At its upper end, a shock absorber's spring must push on the rod's eye, yet a dealer must be able to take the spring off. The eye and a collar are welded to the rod, so whatever holds the spring has to come away without passing over them.

Take the underside of the collar's flange as zero. The flange is 34 mm across. Below it hangs an 18 mm spigot, 4.5 mm long, and from that the 12 mm rod continues down. The spring's flat end is at 1 mm below zero; the spring is 73 mm outside and 55 mm inside and must stay roughly centred. A rubber bumper grips the rod underneath, lands with up to 1.7 kN and can be pushed down by hand.

The spring's force is 220 N at least and 3.1 kN when its coils are about to close. Snow packs around it. 20,000 a year.

A dished plate with a slot does this with no fastener. With the spring pressed back, the 13 mm slot passes the 12 mm rod from the side. The plate then rises, its 18.4 mm hole takes the 18 mm spigot, and the spigot is too wide for the slot. At least 220 N of spring force always keeps it there.

The centre is dished 4 mm down into the spring, so the slope keeps the spring's 55 mm bore roughly central. The flat middle is 34 mm across, just enough for the flange; the outer rim, 72 mm across, carries the wire.

The plate is 5 mm S355. Treated as a cantilever from the flange's edge, with 15 mm of lever to the wire's centre, 3.1 kN bends it to about 105 MPa. That leaves margin for the slot. The bumper presses straight under the flange. The plate is blanked, drawn, trimmed and powder coated.

The part in FreeCAD (millimetres):

```python
"""Retainer. z = 0 is the underside of its dished middle, 5 mm below the underside of the collar's flange; z points up, to the rod's eye."""

from math import cos, radians, sin, tan

import FreeCAD as App
import Part
from FreeCAD import Vector

RETAINER_D = 72
RETAINER_T = 5
CROWN_D, CROWN_H, CROWN_SLOPE, CROWN_BEND, RETAINER_BORE, SLOT_W = 40, 4, 40, 8, 18.4, 13


def retainer_form(diameter=RETAINER_D):
    """A round pressing of one thickness, with its bore."""
    low, high = RETAINER_T / 2, RETAINER_T / 2 + CROWN_H
    tight, wide = CROWN_BEND - RETAINER_T / 2, CROWN_BEND + RETAINER_T / 2
    setback = CROWN_BEND * tan(radians(CROWN_SLOPE / 2))

    # centres of the two bends
    x1, z1 = CROWN_D / 2 - setback, low + CROWN_BEND
    x2, z2 = CROWN_D / 2 + CROWN_H / tan(radians(CROWN_SLOPE)) + setback, high - CROWN_BEND

    def inner_bend(radius, angle):
        return Vector(x1 + radius * sin(radians(angle)), 0, z1 - radius * cos(radians(angle)))

    def outer_bend(radius, angle):
        return Vector(x2 - radius * sin(radians(angle)), 0, z2 + radius * cos(radians(angle)))

    def bend(centreline, radius, start, end):
        return Part.Arc(
            centreline(radius, start), centreline(radius, CROWN_SLOPE / 2), centreline(radius, end)
        )

    bore_bottom = Vector(RETAINER_BORE / 2, 0, 0)
    bore_top = Vector(RETAINER_BORE / 2, 0, RETAINER_T)
    rim_bottom = Vector(diameter / 2, 0, CROWN_H)
    rim_top = Vector(diameter / 2, 0, CROWN_H + RETAINER_T)

    profile = [
        # underside
        Part.LineSegment(bore_bottom, inner_bend(wide, 0)),
        bend(inner_bend, wide, 0, CROWN_SLOPE),
        Part.LineSegment(inner_bend(wide, CROWN_SLOPE), outer_bend(tight, CROWN_SLOPE)),
        bend(outer_bend, tight, CROWN_SLOPE, 0),
        Part.LineSegment(outer_bend(tight, 0), rim_bottom),
        # top
        Part.LineSegment(rim_bottom, rim_top),
        Part.LineSegment(rim_top, outer_bend(wide, 0)),
        bend(outer_bend, wide, 0, CROWN_SLOPE),
        Part.LineSegment(outer_bend(wide, CROWN_SLOPE), inner_bend(tight, CROWN_SLOPE)),
        bend(inner_bend, tight, CROWN_SLOPE, 0),
        Part.LineSegment(inner_bend(tight, 0), bore_top),
        Part.LineSegment(bore_top, bore_bottom),
    ]
    face = Part.Face(Part.Wire([curve.toShape() for curve in profile]))
    return face.revolve(Vector(0, 0, 0), Vector(0, 0, 1), 360)


slot = Part.makeBox(RETAINER_D, SLOT_W, RETAINER_D, Vector(0, -SLOT_W / 2, -RETAINER_D / 2))

result = retainer_form().cut(slot)
Part.show(result)
```
